Please design the plate that closes the rear end of the robot's chassis box. The box is a channel of 2.5 mm aluminium 5052, 209 wide and 44 high outside, with R5 on all outside corners. The lid covers the two upper corners; elsewhere nothing may stand out beyond that outline. Datum: the belly's underside, on the centreline.

The plate carries two things. A snap-in rocker switch sits centred 19 up. Its body is 19.0 × 12.7, its bezel 21 × 15, and its clips hold in panels of 2 to 3 mm. The carrying handle has two feet, 12 across, 40 to each side and 21 up. Each is pulled on from inside by an M4 screw with a 9 mm washer. The worst jerk is 195 N straight back, acting 30 above the screws.

The space is damp and dirty. We need 100 a year.

The plate has to close the box, hold a switch and take the handle's jerk. It is laser cut from 5052-H32, the channel's own alloy, so it can be welded on and powder coated with the box.

At 2.5 thick plus coating it is about 2.7, inside the switch clips' range. The window is 19.8 × 13.1. Some 0.08 of powder on each edge leaves 12.9 for the 12.7 body, and the bezel still covers the gap.

Each handle foot tips on its lower edge, 6 from the screw. The screw therefore sees 195 × 30 / 2 / 6 + 195 / 2 = 585 N. Under the 9 mm washer that is 585 / (π × 9 × 2.5) = 8 MPa of shear, so the washers won't pull through plain 4.5 holes; the plate's bending is to be tested. The lower corners follow the channel's R5.

CAD program (FreeCAD, mm):

```python
"""Rear plate, lying on its outer face: y runs up from the belly's underside. Sizes ending in _Z are heights above the ground."""

import FreeCAD as App
import Part
from FreeCAD import Vector

SIDES = (1, -1)
CLEAR = {3: 3.4, 4: 4.5, 6: 6.6}  # clearance holes
BELLY_Z = 57
DECK_Z = 106
DECK_T = 5
BOX_W = 209
WALL = 2.5
BOX_TOP = DECK_Z - DECK_T
BOX_H = BOX_TOP - BELLY_Z
SWITCH_Z, SWITCH_W, SWITCH_H = 76, 19.8, 13.1  # 19 x 13 rocker cut-out for a coated panel of 2 to 3
HANDLE_X = 40
HANDLE_Z = 78


def make_front_plate():
    plate = Part.makeBox(BOX_W, BOX_H, WALL, Vector(-BOX_W / 2, 0, 0))
    corners = [
        e for e in plate.Edges
        if abs(e.CenterOfMass.y) < 1e-4 and abs(e.CenterOfMass.z - WALL / 2) < 1e-4
    ]
    return plate.makeFillet(2 * WALL, corners)


# switch and handle
cutouts = [
    Part.makeBox(SWITCH_W, SWITCH_H, WALL, Vector(-SWITCH_W / 2, SWITCH_Z - BELLY_Z - SWITCH_H / 2, 0))
]
for s in SIDES:
    cutouts.append(Part.makeCylinder(CLEAR[4] / 2, WALL, Vector(s * HANDLE_X, HANDLE_Z - BELLY_Z, 0)))

plate = make_front_plate().cut(cutouts)

result = plate
Part.show(result)
```
